The robot's front axle rocks ±8° about one level pin, and this is it. Measure backward from the front face of the front hanger. The two aluminium hangers, each with a 16 mm reamed hole, occupy 0 to 8 and 112.8 to 120.8 mm. Between them the axle's boss turns on two plastic bushes, 16.05 mm in bore, at 8.4 to 22.4 and 98.4 to 112.4 mm.

A 3 mm keeper plate lies on the front face; its straight edge passes 5.7 mm from the pin's axis and must hold the pin endways.

The pin goes in from the front and must come out again after years of rain and grit. It carries 660 N, of which the rear bush can take about 520 N. We build 20 robots a year.

Strength is easy here. The rear bush's 520 N acts about 11 mm from the hanger's middle, which bends a 16 mm pin to some 15 MPa. Corrosion is the real risk, since a seized pin won't come out. Plain steel would rust, so it is turned from 304 stainless. That alone isn't enough: in the wet, the aluminium hangers corrode against stainless, and their oxide can jam the pin in its holes. So the pin must go in coated with waterproof anti-seize grease, and get a fresh coat whenever it has been out. The grease must hold no copper or graphite, since both make wet aluminium corrode faster.

I make it 15.94 mm: 0.06 mm loose in the hangers, to slide in by hand, and 0.11 mm loose in the bushes, to rock freely.

The length is 130 mm. That leaves 1.3 mm behind the rear hanger and 7.9 mm in front for the keeper's groove. The groove is 3.2 mm wide for the 3 mm plate and 11 mm across at its root, so the keeper overlaps the pin by about 2.3 mm. A collar of 4.8 mm stands ahead of it. The groove lies outside the hangers, where the pin isn't bent. Both ends have 0.8 mm chamfers, to find the bushes.

The model, in CadQuery:

```python
"""Rocker pin, along z from its front end, which stands 7.9 mm ahead of the front hanger's front face; z runs backward."""

import cadquery as cq

WALL = 3
PIN_HOLE, PIN_LENGTH, PIN_GROOVE_D, PIN_CHAMFER = 16, 130, 11, 0.8
PIN_D = PIN_HOLE - 0.06

PIN_GROOVE = (4.8, 4.8 + WALL + 0.2)

pin = cq.Workplane("XY").circle(PIN_D / 2).extrude(PIN_LENGTH).faces("<Z or >Z").edges().chamfer(PIN_CHAMFER)
groove = (
    cq.Workplane("XY", origin=(0, 0, PIN_GROOVE[0]))
    .circle(PIN_D)
    .circle(PIN_GROOVE_D / 2)
    .extrude(PIN_GROOVE[1] - PIN_GROOVE[0])
)

result = pin.cut(groove)
```
